Design the low front wall of a tray round a robot arm's base, 60 a year. It stands on a deck between two side walls whose inner faces are 620 mm apart and whose front ends are 132.5 mm high. Its face is the datum. Under holes in the deck lie M6 threads, 27 mm behind that face, in the middle and 212 mm to each side, with 10.5 mm screw heads driven from above. A recessed panel is welded to the back of the face, round an opening: its rim is 566 × 92 mm inside and 1.4 mm larger all round outside, its centre 67.5 mm above the deck.

This is a flat face with an edge to stand on and an edge to touch, so I bend it from 2 mm DC01 sheet with 3 mm inside radius. It is 620 mm long, to fit between the side walls, and as high as their front ends.

The bottom flange is 36 mm deep and carries three 6.6 mm holes, with 9 mm from their centres to its edge. The top flange stiffens the rim and hides the cut edge. It is only 20 mm deep, because the screws go in past it: a 10.5 mm head on an axis 27 mm back clears it by 1.7 mm.

The opening for the panel is cut to the rim's inside size. It leaves a frame 19 mm high above, 21.5 mm below and 27 mm at each end, enough to weld along.

The model, in CadQuery:

```python
"""Tray front. Its face lies at y = -792 and looks toward -y; the deck's top is at z = 692.5, and the wall's middle at x = 0."""

import cadquery as cq

CLEAR = {3: 3.4, 4: 4.5, 5: 5.5, 6: 6.6, 8: 9, 10: 11, 12: 13.5, 16: 17.5}

HULL_Y = 785
TUBE = 40
UPPER_Z = 667
EDGE_Y = HULL_Y - TUBE / 2
SKIN_T = 1.5
DECK_T = 4
FRAME_TOP = UPPER_Z + TUBE / 2
DECK_Z = FRAME_TOP + SKIN_T + DECK_T
END_SCREWS = (-594, -382, -170)
TRAY_X = (70, 694)
TRAY_Y = -792
TRAY_T = 2
TRAY_FRONT_TOP = 825
TRAY_MID, TRAY_W = sum(TRAY_X) / 2, TRAY_X[1] - TRAY_X[0]
RECESS = (566, 92)
RECESS_Z = 760
FRONT_LIP = 36
TOP_LIP = 20
BEND_R = 3  # inside radius of the bends
TRAY_SCREWS = tuple(-x for x in END_SCREWS)
TRAY_FEET = [x - TRAY_MID for x in TRAY_SCREWS]

# The folded sheet: a wall with a lip at the bottom and one at the top
front = (
    cq.Workplane("YZ", origin=(-(TRAY_W / 2 - TRAY_T), 0, 0))
    .polyline([
        (TRAY_Y, DECK_Z),
        (TRAY_Y + FRONT_LIP, DECK_Z),
        (TRAY_Y + FRONT_LIP, DECK_Z + TRAY_T),
        (TRAY_Y + TRAY_T, DECK_Z + TRAY_T),
        (TRAY_Y + TRAY_T, TRAY_FRONT_TOP - TRAY_T),
        (TRAY_Y + TOP_LIP, TRAY_FRONT_TOP - TRAY_T),
        (TRAY_Y + TOP_LIP, TRAY_FRONT_TOP),
        (TRAY_Y, TRAY_FRONT_TOP),
    ])
    .close()
    .extrude(TRAY_W - 2 * TRAY_T)
)
front = front.edges("|X").edges(">>Y[1]").fillet(BEND_R)
front = front.edges("|X").edges("<Y").fillet(BEND_R + TRAY_T)

# Recess opening in the wall
recess = (
    cq.Workplane("XZ", origin=(0, TRAY_Y, RECESS_Z))
    .rect(*RECESS)
    .extrude(-TRAY_T)
)

# Screw holes in the bottom lip
holes = (
    cq.Workplane("XY", origin=(0, 0, DECK_Z))
    .pushPoints([(x, -EDGE_Y) for x in TRAY_FEET])
    .circle(CLEAR[6] / 2)
    .extrude(TRAY_T)
)

result = front.cut(recess).cut(holes)
```
